This part walls a motor's live connection board, at 230 V, off from the metal housings and the sensor wiring. Taking heights from the stator's flat rear end, the board is a ring 59.6 mm outside and 35 inside, from 7.2 to 8.4 mm, with pins up to 9.3; round it is a 62 mm housing bore, above it a metal spigot tip at 10.7 mm over radii of 28 to 31, and a bearing 28 mm across passes through its middle at assembly. A 7 × 16 mm power socket rises from the board at a radius of 22.6 mm, 57° from the horizontal, and a 5 × 8 mm sensor socket needs a seat at the same radius at 123°, its leads leaving toward the axis. It runs near a 125 °C winding, 20,000 a year.

The gap between pins and spigot is only 1.4 mm, so the roof has to be thin: 0.8 mm, from 9.4 to 10.2, which leaves 0.1 over the pins and 0.5 under the metal. Glass-filled PPS moulds that thin and stands the heat.

An outer wall, 61.8 mm across, stands on the stator's edge and passes outside the board by 0.2 mm. An inner collar of 33 mm bore drops to the board's underside, clearing the passing bearing by 2.5 mm a side. Both walls are 0.8 mm, and the outer one has 0.75° of draft, since more would eat into its gap to the board.

The power socket passes a window with 0.2 mm all round. The sensor socket sits in a collar 2.5 mm high on top of the roof, outside the live space, with a 4 mm gap toward the axis for its leads.

The model, in CadQuery:

```python
"""Ring cover. It stands on the yoke, and walls the ring and its pins off from the housings and from the sensor circuit."""

import math
import cadquery as cq

core_draft = 2
socket_radius = 22.6
socket_angles = (57, 123)
cap_outer_h = 7.2
ring_cover_d, ring_cover_wall, ring_cover_h, ring_cover_bore, ring_cover_draft, socket_collar_h = 61.8, 0.8, 10.2, 33, 0.75, 2.5
power_socket = (7, 16, 11)
sensor_socket = (5, 8, 9.2)


def lean(height, angle=core_draft):
    return height * math.tan(math.radians(angle))


outside, bore, wall, roof = ring_cover_d / 2, ring_cover_bore / 2, ring_cover_wall, ring_cover_h - ring_cover_wall
cover = (
    cq.Workplane("XZ")
    .polyline([(outside - wall, 0), (outside, 0), (outside - lean(ring_cover_h, ring_cover_draft), ring_cover_h), (bore, ring_cover_h), (bore, cap_outer_h),
               (bore + wall, cap_outer_h), (bore + wall, roof), (outside - wall - lean(roof, ring_cover_draft), roof)])
    .close()
    .revolve(360, (0, 0), (0, 1))
    .faces(">Z").edges().fillet(0.6)
)

power_opening = (
    cq.Workplane("XY", origin=(socket_radius, 0, 0))
    .box(power_socket[0] + 0.4, power_socket[1] + 0.4, ring_cover_h, centered=(True, True, False))
    .edges("|Z").fillet(0.7)
    .rotate((0, 0, 0), (0, 0, 1), socket_angles[0])
)

# seat of the sensor socket, with a gap for its leads
seat_inside = (
    cq.Workplane("XY", origin=(socket_radius, 0, ring_cover_h))
    .box(sensor_socket[0] + 0.1, sensor_socket[1] + 0.1, socket_collar_h, centered=(True, True, False))
    .edges("|Z").fillet(0.5)
)
lead_gap = (
    cq.Workplane("XY", origin=(socket_radius - sensor_socket[0], 0, ring_cover_h))
    .box(sensor_socket[0], sensor_socket[1] / 2, socket_collar_h, centered=(False, True, False))
)
seat = (
    cq.Workplane("XY", origin=(socket_radius, 0, ring_cover_h))
    .box(sensor_socket[0] + 2 * wall + 0.1, sensor_socket[1] + 2 * wall + 0.1, socket_collar_h, centered=(True, True, False))
    .edges("|Z").fillet(0.5 + wall)
    .cut(seat_inside)
    .cut(lead_gap)
    .rotate((0, 0, 0), (0, 0, 1), socket_angles[1])
)

result = cover.cut(power_opening).union(seat)
```
